- Holds a ceramic cartridge down on its seals in a tap's body, and carries the dome that hides it.
- Datum: rim of the body's cup, heights upward.
- Cup: female M38 x 1.5, 8.5 mm deep.
- Cartridge: shoulder at -8, to be pressed; a 26 mm collar above it up to +3.
- The tap's lever rocks above the collar; its inner end dips to about +9 and stays less than 12 mm from the axis.
- Dome: female M30 x 1 from +6 to +11.5. Below that its inside is a 19.5 mm radius about a point at -2.
- Tightened to 8 N m; carries the water's thrust on the cartridge.
- Damp, out of sight.
- 50,000 each year.

This is a threaded ring with a hole through it, so it is turned from C360 brass tube and left unplated, since nobody sees it. The M38 x 1.5 thread is 8 mm long, which brings its top level with the rim when it presses on the shoulder.

Above the rim a hexagon, 32 mm across flats and 4 mm high, takes a ring spanner. Its corners are trimmed to 36 mm. At the hexagon's top the dome's inside radius is 18.5 mm, so 0.5 mm stays free.

A 6 mm neck carries M30 x 1 for the dome, with a 1.5 mm relief where the thread runs out. The 26.4 mm bore clears the collar by 0.2 mm a side and leaves room for the lever's inner end.

The part in FreeCAD (millimetres):

```python
"""Retaining nut. Heights count from its underside, which lies 8 mm below the rim of the cup."""

import math

import FreeCAD as App
import Part
from FreeCAD import Vector

THREAD_LEAD = 0.7  # chamfer at the start of a thread, in pitches
CARTRIDGE_COLLAR = 26  # diameter of the collar, inside the ring nut
NUT_THREAD = 38
NUT_BORE, NUT_L = CARTRIDGE_COLLAR + 0.4, 8
HEX_AF, HEX_D, HEX_L = 32, 36, 4  # for a 32 mm ring spanner
NECK_THREAD, NECK_PITCH, NECK_L = 30, 1, 6  # M30 x 1
NECK_RELIEF_D, NECK_RELIEF_W = 28.6, 1.5
NUT_H = NUT_L + HEX_L + NECK_L

hex_r = HEX_AF / 2 / math.cos(math.radians(30))
corners = [
    Vector(hex_r * math.cos(math.radians(a)), hex_r * math.sin(math.radians(a)), NUT_L)
    for a in range(0, 360, 60)
]
hexagon = (
    Part.Face(Part.makePolygon(corners + corners[:1]))
    .extrude(Vector(0, 0, HEX_L))
    .common(Part.makeCylinder(HEX_D / 2, HEX_L, Vector(0, 0, NUT_L)))
)

# threaded neck for the dome
relief = Part.makeCylinder(NECK_RELIEF_D / 2, NECK_RELIEF_W, Vector(0, 0, NUT_H - NECK_L))
thread = Part.makeCylinder(
    NECK_THREAD / 2, NECK_L - NECK_RELIEF_W, Vector(0, 0, NUT_H - NECK_L + NECK_RELIEF_W)
)
top_edges = [e for e in thread.Edges if e.BoundBox.ZMin > NUT_H - 0.01]
neck = relief.fuse(thread.makeChamfer(THREAD_LEAD * NECK_PITCH, top_edges))

nut = Part.makeCylinder(NUT_THREAD / 2, NUT_L)
rims = [e for e in nut.Edges if isinstance(e.Curve, Part.Circle)]
nut = nut.makeChamfer((NUT_THREAD - HEX_D) / 2, rims)
nut = nut.multiFuse([hexagon, neck])
nut = nut.cut(Part.makeCylinder(NUT_BORE / 2, NUT_H))

result = nut.removeSplitter()
Part.show(result)
```
